Please design the cover for the charging socket on the tail of a firefighting robot. It has to keep the socket dry to IP65 while the robot is sprayed, and be opened by a gloved hand. 200 a year.

The socket sits in a round boss of stainless 304 with a flange 84 mm across. Take the flange's outer face as zero, outward positive:

- From 0 to 4 mm the boss is 44.4 mm in diameter and carries a nitrile O-ring, 44 mm bore and 3 mm section.
- From 4 to 16 mm it has an M48 × 1.5 outside thread.
- The socket inside ends at 14 mm.

Stay within the flange's diameter. The cover hangs on a thin steel chain when it is off, so it needs a place for the chain's end. The tail gets heat, soot, dirty water and knocks from hose couplings.

The seal decides the inside. A plain skirt of 49.2 mm bore slides over the O-ring and leaves it 2.4 mm of its 3 mm section, a squeeze of 20 %. Because it seals on its diameter, it does not depend on how hard a gloved hand tightens the cap. The cap stops on the flange.

Above the skirt, 11 mm of M48 × 1.5 thread engage, about seven turns. A relief follows, then the floor at 19 mm, 3 mm clear of the boss.

Stainless 304 resists soot and dirty water, and the cap is turned, knurled, bored, threaded and cross-drilled from bar. The boss is of the same steel, and such threads can gall and seize on each other, so thread and O-ring are kept greased. The cap is 58 mm across, a good size for the hand and well inside the flange. But a wet, sooty glove slips on a smooth outside while the squeezed O-ring drags, so a coarse straight knurl runs round it, 1.6 mm in pitch, 0.6 mm deep and 20 mm wide. It is rolled before the cap is bored, so that the rolling does not distort the skirt. The wall is 5 mm at the thread, 4.4 mm there under the knurl's grooves and 3.8 mm where they run over the skirt, and the end 6 mm thick, to take knocks. A stud 8 mm across and 6 mm high in the middle of the end holds the chain. The chain would slip off a plain stud, so a 3 mm cross hole, 3 mm above the end, takes a stainless split ring, 20 mm across and of 1.2 mm wire. A swivel joins the chain to the ring, or the seven turns wind it up.

CAD program (CadQuery, mm):

```python
"""Socket cap. z points outward, and the flange's outer face lies at z = 8."""

import math

import cadquery as cq

cap = (
    cq.Workplane("XZ")
    .polyline([
        (24.6, 8 + 0.6), (24.6 + 0.6, 8),
        (29 - 0.5, 8), (29, 8 + 0.5),
        (29, 33 - 2), (29 - 2, 33),
        (4, 33),
        (4, 39 - 1), (4 - 1, 39),
        (0, 39), (0, 27),
        (24.5, 27), (24.5, 23), (24, 23), (24, 12), (24.6, 12),
    ])
    .close()
    .revolve(360, (0, 0, 0), (0, 1, 0))
)

# coarse straight knurl for a wet glove, 0.6 deep; rolled before boring
knurl = (
    cq.Workplane("XY", origin=(0, 0, 10))
    .polarArray(29.1, 0, 360, 114)  # 1.6 in pitch
    .polygon(4, 0.99 * math.sqrt(2))
    .extrude(20)
)
cap = cap.cut(knurl)

# cross hole for the chain's split ring
cross_hole = cq.Workplane("XZ", origin=(0, 0, 36)).circle(1.5).extrude(5, both=True)
cap = cap.cut(cross_hole)

result = cap
```
